The steering arm of a hand-guided truck is a steel tube that needs a smooth skin between its lower cover and its handle. Production is 100 a year.

Measure heights from the top of the lower cover, and depths from the tube's centre.
- Tube: 50 wide, 40 deep, corners of 6 mm radius. It runs straight through and is free at its upper end until the handle goes on.
- Lower cover at height 0: 62 wide, reaching 26 to the front and 27 to the back, corner radius 16.
- Handle at height 285: 74 wide, reaching 30 to the front and 32 to the back, corner radius 13.
- At height 15 an 8 mm cross pin ends flush with the tube's sides. It must not slide out by more than 5 mm.
- All cables run inside the tube.
- People lean on it and grip it; it should not rattle.

The skin has to flow from a 62 x 53 mm outline into a larger handle. At 100 a year a mould would not pay, so it is sintered in PA12, which allows a changing section and a hollow inside in one piece.

It is 284 mm long and slides over the free end of the tube. Bedded in silicone between lower cover and handle, it needs no screws. At the top it measures 72 x 60 mm, 1 mm inside the handle's edge on each side and 2.7 mm at the corners, so a small misfit does not show as a sharp step.

An 8 mm collar at each end bears on the tube with 0.4 mm of clearance per side. Between them the wall is 2.2 mm, which saves powder, and loose powder leaves through the tube's opening.

Fitted dry it would rattle, since nothing else takes up the 0.4 mm. So both collars are bedded on the tube in silicone: lay a ring of it round the tube, on top of the lower cover, before the skin slides down, and press more into the upper collar's gap from above before the handle goes on.

Sintering may leave the skin 0.3%, or 0.9 mm, too long, and one drawn to the full 285 mm would then keep the handle from going home. At 284 mm it leaves a joint of 1 mm under the handle, 0.1 mm at the least and 1.9 mm at the most.

At the cross pin the wall stands 3.8 mm from the tube's side, so it also keeps the pin from drifting out.

The model, in CadQuery:

```python
"""Arm shroud high.

The origin lies 215 below the lower cover's top and 25 behind the centre of the tube, here called the spine; z runs up, y to the back.
"""

import cadquery as cq

ARM_OFFSET = 25  # the tube's centre lies so far in front of the origin
SPINE = (50, 40, 3, 45, 565)  # width, depth, wall, from, to
HEAD_Z = 500
ARM_TOP = HEAD_Z - 1  # short of the handle, since sintering may leave the skin 0.9 too long


def arm_section(z, half, front, back, r):
    corners = [(-half, -front, z), (half, -front, z), (half, back, z), (-half, back, z)]
    outline = cq.Wire.makePolygon([cq.Vector(*c) for c in corners], close=True)
    return outline.fillet2D(r, outline.Vertices())


ARM_SEAM = 215
SKIN = 2.2  # wall of the tiller's shells
ARM_HIGH_ROWS = [(ARM_SEAM, 31, 51, 2, 16), (310, 31, 51, 3, 16), (400, 32, 52, 4, 16), (460, 33, 53, 5, 16), (ARM_TOP, 36, 54, 6, 16)]


def spine_room(start, end):
    return (
        cq.Workplane("XY", origin=(0, -ARM_OFFSET, start))
        .rect(SPINE[0] + 0.8, SPINE[1] + 0.8)
        .extrude(end - start)
        .edges("|Z")
        .fillet(5)
    )


def shroud_room(rows, start, end):
    """The hollow between the collars that bear on the spine."""
    sections = [arm_section(z, *(size - SKIN for size in sizes)) for z, *sizes in rows]
    between = cq.Workplane("XY", origin=(0, -ARM_OFFSET, start)).rect(120, 90).extrude(end - start)
    return cq.Workplane(obj=cq.Solid.makeLoft(sections)).intersect(between)


result = (
    cq.Workplane(obj=cq.Solid.makeLoft([arm_section(*row) for row in ARM_HIGH_ROWS]))
    .cut(shroud_room(ARM_HIGH_ROWS, ARM_SEAM + 8, ARM_TOP - 8))
    .cut(spine_room(ARM_SEAM, HEAD_Z))  # its clearance takes the silicone that beds both collars
)
```
